Design the driven side of an overload clutch, together with the pinion behind it, for a walking toy.

- Datum: the mouth of the driving cup; plus runs into the cup.
- Cup: PA6, 12.5 mm bore, floor at +2.6 mm, with 18 notches 0.53 mm deep whose flanks stand 30° to the radius. It turns loose on the same pin, and drives counter-clockwise as seen from the plus side.
- Pin: 2 mm steel, knurled where this part grips it, which must turn with this part. A fixed seat face lies at -20.6 mm.
- Two PA6 wheels, module 0.6, 20°, share an axis 12 mm away. One has 30 teeth, shift -0.3, from -14.2 to -11.8 mm, and slides 3.2 mm toward the cup. The other has 31 teeth, shift -0.75, from -20.0 to -17.6 mm, and carries almost no load.
- It passes 4 mN m at 320 rpm and slips at 10 to 12 mN m, either greased or dry.
- One per toy, 150,000 a year.

The clutch needs a spring, and moulding it into the gear saves separate parts. Acetal suits both the spring and a pinion that runs against PA6.

Two curved pawls, 1.1 mm thick and 2.4 mm wide, reach round the hub to noses at 6.75 mm radius. To slip, each nose moves in by 0.5 mm to pass the 6.25 mm bore. The long arc spreads that bend, and 0.6 mm fillets ease the roots. The slip torque depends on friction and is to be tested.

The 10-tooth pinion is 12.2 mm long. Its inner half has full teeth and covers the sliding wheel's whole travel. The outer half drives only the light wheel, so it can thin toward its end for draft.

The 1.94 mm bore grips the pin over a straight 8 mm land, with draft to both ends. A 4.2 mm hub runs against the cup's floor, and the gate sits in a pocket 0.6 mm deep there, clear of the rubbing face.

The part in CadQuery (millimetres):

```python
"""Second gear. Two spring pawls on z = 0, which are slack in their notches and are drawn along nose first; under them a sleeve and the long pinion.
The pinion's outer half, which only drives the light 31-tooth wheel, thins toward its end for draft."""

import math
import cadquery as cq

RIB_DRAFT = 0.6
RUN = 0.2
PLASTIC_PRESS = 0.06
MODULE = 0.6
PINION = 10
BACKLASH = 0.1
PINION_TIP = 3.75
PIN_D = 2
FACE, GEAR_HUB, GEAR_END, LAND = 2.4, 4.2, 14, 8
GATE_WIDTH, GATE_REACH, GATE_DEPTH = 1.6, 2.4, 0.6  # the pocket for the gate in a gear's hub
SECOND_X = 6.4
SECOND_PINION = 12.2
CUP_RADIUS = 6.25
RIDE = 0.5
FLANK = 30
PAWL_RADIUS, PAWL_THICK, PAWL_SPAN, PAWL_HUB = 5.3, 1.1, 115, 6.6


def polar(radius, angle):
    return radius * math.cos(math.radians(angle)), radius * math.sin(math.radians(angle))


def peg(at, d, start, end, draft=RIB_DRAFT):
    """A round post along z: d across at its end, and thicker by the draft toward its start."""
    root = d / 2 + abs(end - start) * math.tan(math.radians(draft))
    return cq.Workplane(obj=cq.Solid.makeCone(root, d / 2, abs(end - start), cq.Vector(*at, start), cq.Vector(0, 0, end - start)))


def long_bore(d, start, end):
    """A long bore along z, for a pressed pin: a straight land in the middle, and draft from there to both ends."""
    low, high = (start + end - LAND) / 2, (start + end + LAND) / 2
    mouth = d / 2 + (low - start) * math.tan(math.radians(RIB_DRAFT))
    profile = [(0, start), (mouth, start), (d / 2, low), (d / 2, high), (mouth, end), (0, end)]
    return cq.Workplane("XZ").polyline(profile).close().revolve(360, (0, 0, 0), (0, 1, 0))


def ring_sector(inner, outer, start, end):
    mid = (start + end) / 2
    return (
        cq.Workplane("XY")
        .moveTo(*polar(inner, start))
        .threePointArc(polar(inner, mid), polar(inner, end))
        .lineTo(*polar(outer, end))
        .threePointArc(polar(outer, mid), polar(outer, start))
        .close()
    )


def toothed(teeth, shift, tip, level, thinner=0):
    """An involute outline at 20 degrees. A pinion has a tooth on its x axis, a wheel a gap."""
    pressure, pitch = math.radians(20), MODULE * teeth / 2
    base, root = pitch * math.cos(pressure), pitch - MODULE * (1.25 - shift) - thinner / 2
    thick = MODULE * (math.pi / 2 + 2 * shift * math.tan(pressure)) - BACKLASH / 2 - thinner
    involute = lambda a: math.tan(a) - a
    half = lambda r: math.degrees(thick / (2 * pitch) + involute(pressure) - involute(math.acos(min(base / r, 1))))
    radii, step = [base + (tip - base) * f for f in (0, 0.2, 0.55, 1)], 360 / teeth
    first = step * (teeth > PINION) / 2
    outline = cq.Workplane("XY", origin=(0, 0, level)).moveTo(*polar(root, first - half(base)))
    for k in range(teeth):
        mid = first + step * k
        outline = (
            outline.lineTo(*polar(base, mid - half(base)))
            .spline([polar(r, mid - half(r)) for r in radii[1:]], includeCurrent=True)
            .threePointArc(polar(tip, mid), polar(tip, mid + half(tip)))
            .spline([polar(r, mid + half(r)) for r in radii[-2::-1]], includeCurrent=True)
            .lineTo(*polar(root, mid + half(base)))
            .threePointArc(polar(root, mid + step / 2), polar(root, mid + step - half(base)))
        )
    return outline.close()


def pinion_outline(level, thinner=0):
    return toothed(PINION, 0.3, PINION_TIP - thinner / 2, level, thinner)


def gate_pocket(level):
    """A notch across a hub's thrust face at that level: the gate's vestige lies sunk in it."""
    return cq.Workplane("XY", origin=(0, 0, level - GATE_DEPTH)).box(
        GATE_WIDTH, GATE_REACH, GATE_DEPTH, centered=(True, False, False)
    )


def detent(root):
    """The nose of a pawl, from that radius out along x."""
    tip, slope = CUP_RADIUS + RIDE, math.tan(math.radians(FLANK))
    flank = [(root, 0.3 + (tip - root) * slope), (tip, 0.3)]
    return cq.Workplane("XY").polyline([(x, -y) for x, y in flank] + flank[::-1]).close()


end, half = -GEAR_END - SECOND_X, SECOND_PINION / 2

inner, outer = PAWL_RADIUS - PAWL_THICK / 2, PAWL_RADIUS + PAWL_THICK / 2
pawl = (
    ring_sector(inner, outer, -PAWL_SPAN - 10, 11).extrude(FACE)
    .union(ring_sector(PAWL_HUB / 2 - 0.5, outer, -PAWL_SPAN - 30, -PAWL_SPAN - 5).extrude(FACE))
    .union(detent(PAWL_RADIUS + 0.3).extrude(FACE))
    .edges("|Z")
    .edges(cq.selectors.NearestToPointSelector((*polar(inner, -PAWL_SPAN - 5), FACE / 2)))
    .fillet(0.6)
)

thin_end = cq.Solid.makeLoft(
    [
        pinion_outline(end + half).val(),
        pinion_outline(end, SECOND_PINION * math.tan(math.radians(RIB_DRAFT))).val(),
    ],
    True,
)

gear = (
    cq.Workplane("XY")
    .circle(PAWL_HUB / 2)
    .extrude(FACE)
    .union(pawl)
    .union(pawl.rotate((0, 0, 0), (0, 0, 1), 180))
    .union(cq.Workplane("XY").circle(GEAR_HUB / 2).extrude(FACE + RUN))
    .union(peg((0, 0), 2 * PINION_TIP + 0.1, 0, end + SECOND_PINION))
    .union(pinion_outline(end + half).extrude(half))
    .union(cq.Workplane(obj=thin_end))
    .cut(long_bore(PIN_D - PLASTIC_PRESS, end, FACE + RUN))
    .cut(gate_pocket(FACE + RUN))
)

result = gear
```
